In each pole of a 4 A circuit breaker, this part carries the fixed contact tip and leads the arc of a 6 kA fault over a stack of splitter plates.

Origin: centre of the tip's back face; x toward the plates, y away from the rail, in mm.

- Tip: 4 x 4, pushed along x with 2.1 N.
- Case peg: 2.8 in diameter, crossing the chamber at x 2.45, y −3.05. It may take that push.
- Top plate: x 7.5 to 22.5, upper face at y −1.4.
- Coil lead: 0.9 wire, 4.6 off centre, underside at y 0.9, from x 6.4 to 11.8. The coil's joint must not carry the contact force.
- Case: 10.2 wide at its narrowest, end wall at x 22.7, roof at y 0.95 beyond x 12.2, open to y 2.7 above the tip.

Indoor use. 2,000,000 a year.

The tip needs a firm seat and the arc an unbroken path, so one bent strip gives both. It is copper, because it carries the 4 A all the time, and a progressive die trims and bends it.

The strip is 1 mm thick and 10 mm wide, which leaves 0.1 mm at each side of the chamber. Behind the tip it runs down, passes under the peg and rises again at 65°. The contact's push goes along the strip into the case's end wall, not into the peg.

The round peg cannot stop the strip from tilting. If the flat run ended 0.5 mm short of the wall, the push would turn the strip about the peg with 2.1 × 3.05 = 6.4 N mm, and only the coil's joint would hold against that, with about 6.4 / 6.65 = 1 N, which the brief forbids. So the flat run ends 22.7 mm from the tip's back face, with a tolerance of +0.2/0. Its end always meets the end wall before the fold meets the peg, which stays 0.05 to 0.25 mm clear, and the tip stands up to 0.2 mm further from the plates. The end face spans y −0.1 to 0.9, so the push at y 0 runs straight through it into the wall. Even if only its upper edge bears, a friction coefficient of 0.9 / 22.7 = 0.04 at tip and wall keeps the strip from tilting, and none of the push is left for the joint. The bottom of the fold, 5 mm below the push, sees 2.1 × 5 / (10 × 1² / 6) = 6.3 MPa, which is little for copper.

From the rise the strip runs flat to x 22.7, 1.3 mm above the top plate, so the arc can spread over nearly the plate's whole depth. The coil's lead lies on the flat upper face. Inside bend radii are 1 mm, one thickness.

The model, in CadQuery:

```python
"""Contact horn. The brief's origin, the centre of the tip's back face, lies at (-2.7, 26.5, 0) here; x and y run the same way."""

from math import radians, tan
import cadquery as cq

CONTACT = cq.Vector(-3.5, 26.5)
TIP_T = 0.8
HORN_T = 1
ARC_W = 10
HORN_V = 26.9
HORN_U = CONTACT.x + TIP_T + HORN_T / 2
# The first point lies at the case's end wall, which takes the contact's push; tolerance of this end +0.2/0
HORN = [(20, HORN_V), (4, HORN_V), (4 - 5.4 / tan(radians(65)), HORN_V - 5.4), (HORN_U, HORN_V - 5.4), (HORN_U, 29)]


def strip(path, thickness, width, radius=None):
    """Sweeps a bent strip along its middle line."""
    points = [cq.Vector(*p) for p in path]
    middle = cq.Wire.makePolygon(points).fillet((radius or thickness) + thickness / 2)
    start = cq.Plane(origin=points[0], xDir=(0, 0, 1), normal=points[1] - points[0])
    return cq.Workplane(start).rect(width, thickness).sweep(middle)


result = strip(HORN, HORN_T, ARC_W)
```
